Wheel body for a small indoor robot, 20,000 a year: it carries a hollow rubber tyre, 65 mm across and 25 mm wide, and is pushed by hand onto a motor shaft, without tools or glue. Distances along the axle are from the tread's middle: the tyre's two beads, 49.4 mm in bore, reach out to 11 mm on each side, and beyond them the rubber leaves 53.4 mm free. On the inboard side the shaft, 5.4 mm across and drafted to 5.25 toward its tip, with flats 3.7 mm apart, runs from a shoulder at 17.8 to its end at 9.8, a gear case stands at 18.9, and screw heads between 19 and 26 mm from the axle reach in to 13.5. The wheel takes 39 N at the tread when someone leans on the robot, and 0.104 N·m when stalled.

The shape combines a drum, spokes and a keyed socket, which one ABS moulding gives in a single shot.

The tyre sits on a 50 mm seat, so its 49.4 mm beads are stretched and grip. A lip 1.7 mm high on each side keeps them in place. Two slides in the mould form the seat between the lips. The drum is 25 mm wide and clears the screw heads by 1 mm.

The hub reaches inboard past the drum to the shaft's shoulder, 1.1 mm short of the gear case. Its socket is 8.5 mm deep, so the shaft's flats go in over their full 8 mm. The hub is 10.6 mm across, which leaves about 2.5 mm of wall round the shaft.

The socket has 0.1 mm of play, and four ribs on its flats grip by 0.1 mm as they are crushed. This keeps the push within what a hand can give.

Five spokes join hub and drum, each backed by a 1.4 mm rib that stiffens it without a thick section.

The model, in FreeCAD:

```python
"""Rim."""

import math
import FreeCAD as App
import Part
from FreeCAD import Vector

WHEEL_HALF = 12.5
WHEEL_Y = 51
LIP_R, LIP_Z, LIP_EDGE, SEAT_R, BARREL_R, SHELF_R = 26.7, 11, 0.7, 25, 23.3, 21.5
SPOKES, SPOKE_TIP, SPOKE_ROOT_R, SPOKE_FACE, SPOKE_T = 5, 7, 11, 10.3, 3
SPOKE_BACK = ((9.6, SPOKE_FACE - SPOKE_T), (SHELF_R, 5.8))
DISH_R, DISH_FLOOR, CAP_R, CAP_Z = 8, 6.3, 4.7, 7.8
DISH_BLEND, BEAD_R, BEAD_H = 1, 25.4, 0.4
HUB_R, RIB_T = 5.3, 1.4
MOTOR_Y = 22.2
DRAFT = 0.7
SHAFT_D, SHAFT_AF, FLAT_LEN = 5.4, 3.7, 8  # TT gearmotor shaft
OUTER_END = 19
SHAFT_TAPER = 0.15
SOCKET_PLAY = 0.1  # the socket slips over the shaft, and only its ribs grip it
CRUSH, CRUSH_R, CRUSH_X = 0.1, 0.3, 1  # those ribs: grip across them, radius, place on the flats
HUB_END = MOTOR_Y + OUTER_END - FLAT_LEN - WHEEL_Y


def polar(radius, degrees):
    return radius * math.cos(math.radians(degrees)), radius * math.sin(math.radians(degrees))


def outline(corners):
    """A closed wire through corners, each a point and, where it is rounded, its radius."""
    points = [corner[0] for corner in corners]
    trims = []
    for i, (p, *fillet) in enumerate(corners):
        if fillet:
            r = fillet[0]
            back = (points[i - 1] - p).normalize()
            ahead = (points[(i + 1) % len(points)] - p).normalize()
            half = back.getAngle(ahead) / 2
            reach = r / math.tan(half)
            middle = p + (back + ahead).normalize() * (r / math.sin(half) - r)
            trims.append((p + back * reach, middle, p + ahead * reach))
        else:
            trims.append((p,))
    edges = []
    for i, trim in enumerate(trims):
        edges.append(Part.LineSegment(trims[i - 1][-1], trim[0]).toShape())
        if len(trim) == 3:
            edges.append(Part.Arc(*trim).toShape())
    return Part.Wire(edges)


def turned(*points):
    """A profile of (r, z) or (r, z, fillet radius) corners, revolved about Z."""
    wire = outline([(Vector(r, 0, z), *fillet) for r, z, *fillet in points])
    return Part.Face(wire).revolve(Vector(0, 0, 0), Vector(0, 0, 1), 360)


def shaft_socket(mouth, way, depth):
    """The room for the TT gearmotor's shaft, with a lead-in at mouth; way points into it. Its round sides follow the shaft's draft."""
    r, flat, lead = (SHAFT_D + SOCKET_PLAY) / 2, (SHAFT_AF + SOCKET_PLAY) / 2, 0.3
    socket = turned(*[(u, mouth + way * z) for u, z in ((0, 0), (r + lead, 0), (r, 0.5), (r - SHAFT_TAPER / 2, depth), (0, depth))])
    side = [(u, mouth + way * z) for u, z in ((flat + lead, 0), (flat, 0.5), (flat, depth))]
    points = [Vector(-SHAFT_D, u, z) for u, z in side + [(-u, z) for u, z in reversed(side)]]
    flats = Part.Face(Part.makePolygon(points + points[:1])).extrude(Vector(2 * SHAFT_D, 0, 0))
    return socket.common(flats)


def crush_ribs(mouth, way, depth):
    """Four ribs on the flats of a socket that opens at mouth, pointed toward it; the shaft flattens them."""
    rib = turned(*[(r, mouth + way * z) for r, z in ((0, 0.5), (CRUSH_R - 0.15, 0.5), (CRUSH_R, 1.5), (CRUSH_R, depth), (0, depth))])
    rib_y = (SHAFT_AF - CRUSH) / 2 + CRUSH_R
    return [rib.translated(Vector(x, y, 0)) for x in (-CRUSH_X, CRUSH_X) for y in (-rib_y, rib_y)]


def spoke_ribs():
    height = 14
    top, bottom = RIB_T / 2, RIB_T / 2 - height * math.tan(math.radians(DRAFT))
    section = [Vector(HUB_R - 1, y, z) for y, z in ((-top, CAP_Z), (top, CAP_Z), (bottom, CAP_Z - height), (-bottom, CAP_Z - height))]
    rib = Part.Face(Part.makePolygon(section + section[:1])).extrude(Vector(SEAT_R - HUB_R, 0, 0))
    rib = rib.common(turned((HUB_R - 0.5, -5), (SEAT_R, 1), (SEAT_R, DISH_FLOOR), (SHELF_R, DISH_FLOOR), (DISH_R + 2, CAP_Z), (DISH_R + 0.4, CAP_Z), (DISH_R - 0.2, DISH_FLOOR - 0.5), (HUB_R - 0.5, DISH_FLOOR - 0.5)))
    return [rib.rotated(Vector(0, 0, 0), Vector(0, 0, 1), k * 360 / SPOKES) for k in range(SPOKES)]


def star(z, inset):
    """The outline of the spokes at height z, with their sides drawn in by inset."""
    tip, spread = BARREL_R + 0.8, math.degrees(SPOKE_TIP / 2 / BARREL_R)
    (tip_x, tip_y), (root_x, root_y) = polar(tip, spread), polar(SPOKE_ROOT_R, 180 / SPOKES)
    lean = math.atan2(root_y - tip_y, tip_x - root_x)
    half_tip = tip_y - inset / math.cos(lean)
    root = polar(SPOKE_ROOT_R - inset / math.sin(lean + math.pi / SPOKES), 180 / SPOKES)
    corners = []
    for k in range(SPOKES):
        turn = App.Rotation(Vector(0, 0, 1), k * 360 / SPOKES)
        corners += [
            (turn.multVec(Vector(tip_x, -half_tip, z)),),
            (turn.multVec(Vector(tip_x, half_tip, z)),),
            (turn.multVec(Vector(*root, z)), 3 + inset),
        ]
    return outline(corners)


(cup_r, cup_z), (_, shelf_z) = SPOKE_BACK

# Five tapered spokes, which fall away toward the barrel
spokes = Part.makeLoft([star(shelf_z - 1, 0), star(shelf_z + 6, 7 * math.tan(math.radians(2)))], True, True)
spoke_r = DISH_R + DISH_BLEND
spokes = spokes.common(turned((spoke_r, cup_z), *SPOKE_BACK, (SEAT_R, shelf_z), (SEAT_R, shelf_z + 0.8), (20.5, SPOKE_FACE - 1.3), (cup_r, SPOKE_FACE), (spoke_r, SPOKE_FACE)))

# Barrel with its two lips and the shelf behind the spokes
outside = [(SEAT_R, LIP_Z), (LIP_R, LIP_Z + 0.1), (LIP_R, WHEEL_HALF, LIP_EDGE), (BARREL_R + 0.2, WHEEL_HALF, LIP_EDGE)]
barrel = turned(*outside, (BARREL_R, shelf_z + 1.6), (SHELF_R + 0.1, shelf_z + 1.2), (SHELF_R, shelf_z), (BARREL_R - 0.1, shelf_z),
                *[(r, -z, *fillet) for r, z, *fillet in reversed(outside)])

# Dished centre with its cap, and the hub
hub = turned((0, HUB_END), (HUB_R, HUB_END), (HUB_R + 0.4, DISH_FLOOR - 1.8, 0.6), (cup_r - 0.8, DISH_FLOOR - 1.8, 0.6), (cup_r, cup_z), (cup_r, SPOKE_FACE), (DISH_R, SPOKE_FACE, DISH_BLEND),
             (DISH_R - 0.8, DISH_FLOOR, 0.6), (CAP_R + 0.2, DISH_FLOOR, 0.6), (CAP_R, CAP_Z, 0.8), (0, CAP_Z))
rim = spokes.multiFuse([barrel, hub]).removeSplitter()

# the front lip steps down inside a narrow bead
rim = rim.cut(Part.makeCone(BEAD_R - BEAD_H, BEAD_R, BEAD_H, Vector(0, 0, WHEEL_HALF - BEAD_H)))
rim = rim.multiFuse(spoke_ribs()).removeSplitter()

# Socket for the TT gearmotor's shaft, cored on up the hub
rim = rim.cut(shaft_socket(HUB_END, 1, FLAT_LEN + 0.5))
rim = rim.multiFuse(crush_ribs(HUB_END, 1, FLAT_LEN + 0.5)).removeSplitter()
rim = rim.cut(Part.makeCone(1.75, 1.55, DISH_FLOOR - 0.5 - HUB_END - FLAT_LEN, Vector(0, 0, HUB_END + FLAT_LEN)))

result = rim
Part.show(result)
```
